An underwater vehicle needs a bumper along the rear of its starboard side, which also ties the top shell and the outer frame to the chassis. Positions are in mm aft of the bow, up from the floor and out from the centre line.

- The chassis is a 20 mm plastic side plate with its outer face at 100 out. It takes M5 screws from outside, in two threaded steel inserts that are 8 mm wide and flush with that face, at 330 and 435 aft and 121 up.
- A frame bracket bears on the bumper at 120 out, with an M6 bolt at 497 aft and 121 up. It can pull aft with 220 N.
- The shell's flange rests on it at 137 up, with M4 screws at 113 out and 312, 385 and 455 aft. They are undone often.
- A thruster blows out sideways ahead of it: an 80 mm jet centred at 256 aft and 143 up.
- Cable plugs below reach up to 102.
- It scrapes along hulls and quays, in sea water. 150 a year.

Something that scrapes along quays should be tough, slippery and free of corrosion, so I mill it from HDPE. Plate and bracket fix its thickness at 20 mm.

The top is at 137 and the plugs reach 102, so a height of 32 mm leaves 3 mm over them. It starts at 297 aft, just behind the jet, and ends at 513 in a half-round about the frame bolt. The outer long edges are rounded by 4 mm so that they do not catch.

HDPE creeps under a screw head. The two M5 holes are therefore 8 mm wide, for steel sleeves 13 mm long that carry the clamping force to the steel inserts in the side plate; into its bare plastic they would sink. Their counterbores are 7 mm deep and keep the heads out of harm.

The frame bolt gets an M10 hole, right through, for an M6 steel insert with an M10 outer thread. The model shows this hole at its full 10 mm; it is drilled 8.5 mm and tapped, or the insert would have nothing to grip. The shell screws get three M6 holes for M4 inserts, since bare plastic threads would wear out.

In the part's own frame the shell's side is −z; it is fitted turned over.

The model, in FreeCAD:

```python
"""Starboard rail. It is fitted turned over, with z = 0 at 121 above the floor and -z up; x runs out from the centre line and y aft."""

import math
import FreeCAD as App
import Part
from FreeCAD import Vector

LENGTH = 533
PIPE_D = 16
STERN_Y = LENGTH - PIPE_D / 2
TAB_REACH = 28
CAM_Z = 121
PLATE_X = 80
PLATE_T = 20
RAIL_X = 120
RAIL_H = 32
RAIL_EDGE = 4
LUG_Y = (PIPE_D / 2 + TAB_REACH, STERN_Y - TAB_REACH)
RAIL_SCREWS = [(330, CAM_Z), (435, CAM_Z)]
INSERT = {4: (6, 8), 5: (8, 10), 6: (10, 14)}  # outer thread and length of the stainless inserts in HDPE, by their screw
SWAY_JET = 82
SHELL_SCREW_X = 113
SHELL_SCREW_Y = (312, 385, 455)
SWAY_Y = 256
PITCH = {2: 0.4, 2.5: 0.45, 3: 0.5, 4: 0.7, 5: 0.8, 6: 1, 8: 1.25, 10: 1.5}
COUNTERBORE = {3: 6, 4: 8, 5: 11, 6: 13}
WASHER_SEAT = {5: 7}
X = Vector(1, 0, 0)
Z = Vector(0, 0, 1)


def sink(shape, points, axis, d, depth):
    """A flat-bottomed hole down from each of the points, against axis."""
    for point in points:
        shape = shape.cut(Part.makeCylinder(d / 2, depth, point - axis * depth, axis))
    return shape


def tapped(shape, points, axis, d, depth, spare=3):
    """A blind thread, with its core hole some pitches deeper."""
    shape = sink(shape, points, axis, d, depth)
    return sink(shape, points, axis, round(d - PITCH[d], 2), depth + spare * PITCH[d])


def insert_thread(d):
    """The depth to which the hole for an insert is tapped."""
    outer, length = INSERT[d]
    return math.ceil(length + 1.5 * PITCH[outer])


RAIL_INNER = PLATE_X + PLATE_T
RAIL_Y = SWAY_Y + SWAY_JET / 2


def make_port_rail():
    """The bumper rail behind the sway thruster, about z = 0. It carries the shell and takes the frame's rear tab."""
    width = RAIL_X - RAIL_INNER
    r = RAIL_H / 2
    rail = Part.makeBox(width, LUG_Y[1] + r - RAIL_Y, RAIL_H, Vector(RAIL_INNER, RAIL_Y, -r))
    outer_edges = [
        e for e in rail.Edges
        if abs(e.CenterOfMass.x - RAIL_X) < 1e-3 and abs(abs(e.CenterOfMass.z) - r) < 1e-3
    ]
    rail = rail.makeFillet(RAIL_EDGE, outer_edges)

    # round the aft end about the lug screw
    y = LUG_Y[1]
    arc = Part.Arc(Vector(0, y, -r), Vector(0, y + r, 0), Vector(0, y, r)).toShape()
    outline = Part.makePolygon([
        Vector(0, y, r),
        Vector(0, y, r + 1),
        Vector(0, y + RAIL_H, r + 1),
        Vector(0, y + RAIL_H, -r - 1),
        Vector(0, y, -r - 1),
        Vector(0, y, -r),
    ])
    waste = Part.Face(Part.Wire([arc] + outline.Edges)).extrude(X * RAIL_X)
    rail = rail.cut(waste)

    screws = [Vector(RAIL_X, y, z - CAM_Z) for y, z in RAIL_SCREWS]
    rail = sink(rail, screws, X, INSERT[5][0], width)
    rail = sink(rail, screws, X, COUNTERBORE[5], WASHER_SEAT[5])
    rail = sink(rail, [Vector(RAIL_X, LUG_Y[1], 0)], X, INSERT[6][0], width)
    shell_screws = [Vector(SHELL_SCREW_X, y, r) for y in SHELL_SCREW_Y]
    return tapped(rail, shell_screws, Z, INSERT[4][0], insert_thread(4))


result = make_port_rail().mirror(Vector(0, 0, 0), Z)
Part.show(result)
```
